- One of six hooks that swing under a row of cartons as a second hold beside the gripper's jaws.
- Datum: the axis of a 20 mm steel shaft that turns all six; x toward the cartons, z up.
- The cartons' underside lies at z = -247, and their near face at x = 44.
- A jaw plate hangs between: back face at x = 20, lower edge at z = -240, front lower corner at x = 40. The hook must pass round it.
- It swings 70° away from the cartons and up. A bar lies 25 mm above the shaft's axis.
- The pick-up table has slots 20 mm wide and 50 mm deep below the cartons, which run on past their near face.
- Load: allow 100 N at the tip.
- The hook must never slip on its shaft. 3,600 a year.

The hook is flat, so it is laser cut from 8 mm plate, which leaves 6 mm on each side in a 20 mm slot. S355 welds well, and a weld to the shaft can't slip; the hole is 20.2 mm to go over it.

The arm leans back from the jaw and, when shut, keeps at least 3 mm from it. The foot's upper edge lies at z = -247. No point of that edge is nearer the axis than 247 mm, while the jaw's front corner is 243 mm away, so the foot swings past. The tip dips 37 mm on its way, inside the 50 mm slot.

The foot ends at x = 134, which puts 90 mm under the carton. It tapers from about 15 mm deep at the heel to 4 mm at the tip, so it slides in easily. With 100 N on the tip the stress peaks near 60 MPa, at about x = 80.

The part in OpenSCAD (millimetres):

```openscad
/* Tine, drawn flat about the shaft's axis: y here is the brief's z, and the thickness runs along the shaft, from z = 0 to 8.

CARTON_Z and CLAW_AT are measured from the robot's tool flange; their difference gives the foot's height. */

$fn = 180;

CARTON_Z = [-657, -430];
CLAW_AT = [-4, -410];
CLAW_D = 20;
TINE_TIP = 134;
TINE_TOP = CARTON_Z[0] - CLAW_AT[1];
THICKNESS = 8;
CORNERS = [
    [-18, 18, 16],
    [17, 18, 16],
    [17, -20, 30],
    [-20, -200, 30],
    [12, TINE_TOP, 8],
    [TINE_TIP, TINE_TOP, 1.5],
    [TINE_TIP, TINE_TOP - 4, 1.5],
    [-4, TINE_TOP - 15, 14],
    [-44, -205, 40]
];

function xy(p) = [p[0], p[1]];
function unit(v) = v / norm(v);

// The arc of the given radius that rounds corner b between a and c.
function arc(a, b, c, radius) =
    let (
        u = unit(b - a),
        v = unit(c - b),
        turn = atan2(u[0] * v[1] - u[1] * v[0], u * v),
        side = sign(turn),
        start = b - u * radius * tan(abs(turn) / 2),
        centre = start + side * radius * [-u[1], u[0]],
        from = atan2(u[1], u[0]) - side * 90,
        steps = ceil($fn * abs(turn) / 360)
    )
    [for (i = [0:steps])
        let (angle = from + turn * i / steps)
        centre + radius * [cos(angle), sin(angle)]];

// A sketch through corners [x, y, radius].
module outline(points) {
    n = len(points);
    polygon([
        for (i = [0:n - 1])
            each arc(xy(points[(i + n - 1) % n]), xy(points[i]), xy(points[(i + 1) % n]), points[i][2])
    ]);
}

linear_extrude(THICKNESS)
    difference() {
        outline(CORNERS);
        circle(d = CLAW_D + 0.2);
    }
```
